A cross-beam at the back of a field robot has to carry its treatment head. Positions are from the beam's middle. Two hangers hold it from above, each with an M6 screw at ±186; their feet cover 170 to 210 and are 40 mm deep. The head's flat tray is pulled up against the underside by two M8 screws at ±110. The tray's face lies 40 mm below the hangers' feet.

Allow 7 kg for the head, acting 110 mm behind the beam's middle line, and three times that in jolts. Our crews will add other tools, so leave at least 30 mm free outside each hanger, and let things be shifted sideways without drilling. Total width must stay under 560 mm. It lives outdoors in spray and dust. We build two robots a year, with one beam each.

Slotted 40 × 40 profile in 6063 answers nearly everything at once: it has the right height, its upper and lower slots take the M6 and M8 nuts, and tools can be moved along without drilling. The only operation is a saw cut at each end.

I make it 510 mm long. That leaves 45 mm free outside each hanger for later tools, and stays inside the 560 limit.

In a threefold jolt the head pulls with 7 × 9.81 × 3 = 206 N, 103 N a side. With 76 mm between head screw and hanger screw, the beam bends with 7.8 N m, light work for this section. The overhang is harsher: it twists the beam, and prying over half the beam's width puts 103 × 130 / 20 = 670 N on each screw. The twist is to be tested. A plain flat bar would need holes at every tool position, and a closed tube would need through bolts.

CAD program (FreeCAD, mm):

```python
"""Boom, drawn along z from one sawn end: the beam's middle lies at z = 255, and y points up on the robot."""

import math
import FreeCAD as App
import Part
from FreeCAD import Vector

BAR, BAR_CORNER, BAR_CORE = 40, 2, 10.2
SLOT, SLOT_LIP, SLOT_DEEP = 8.4, 4.5, 12.2
BOOM_L = 510
Z = Vector(0, 0, 1)


def grid(width, length):
    return [(i * width / 2, j * length / 2) for i in (-1, 1) for j in (-1, 1)]


def bolt_circle(diameter, count, first=0):
    turns = [math.radians(first + 360 * k / count) for k in range(count)]
    return [(diameter / 2 * math.cos(a), diameter / 2 * math.sin(a)) for a in turns]


def prism(points, length):
    corners = [Vector(x, y, 0) for x, y in points]
    return Part.Face(Part.makePolygon(corners + corners[:1])).extrude(Z * length)


def profile(length):
    """A profile 40 high and one cell wide, with slot 8."""
    half = [(SLOT / 2, 0), (SLOT / 2, -SLOT_LIP), (7, -SLOT_LIP), (7, -1.8), (10.6, -1.8), (10.6, -8.2), (6.6, -SLOT_DEEP)]
    star = [point for pair in zip(bolt_circle(9.4, 4, 45), bolt_circle(4.6, 4, 90)) for point in pair]

    block = Part.makeBox(BAR, BAR, length, Vector(-BAR / 2, -BAR / 2, 0))
    block = block.makeFillet(BAR_CORNER, [e for e in block.Edges if abs(e.Length - length) < 1e-6])

    slot = prism([(-x, y) for x, y in half] + half[::-1], length).translated(Vector(0, BAR / 2, 0))
    slots = [slot.rotated(Vector(), Z, turn) for turn in (0, 90, 180, 270)]

    hollow = prism(star, length)
    hollows = [hollow.translated(Vector(x, y, 0)) for x, y in grid(BAR - 9.5, BAR - 9.5)]

    core = Part.makeCylinder(BAR_CORE / 2, length).multiFuse([
        Part.makeBox(15.4, 1.6, length, Vector(-7.7, -0.8, 0)),
        Part.makeBox(1.6, 15.4, length, Vector(-0.8, -7.7, 0)),
    ]).removeSplitter().rotated(Vector(), Z, 45)

    return block.cut(slots + hollows + [core]).removeSplitter()


bar = profile(BOOM_L)

result = bar
Part.show(result)
```
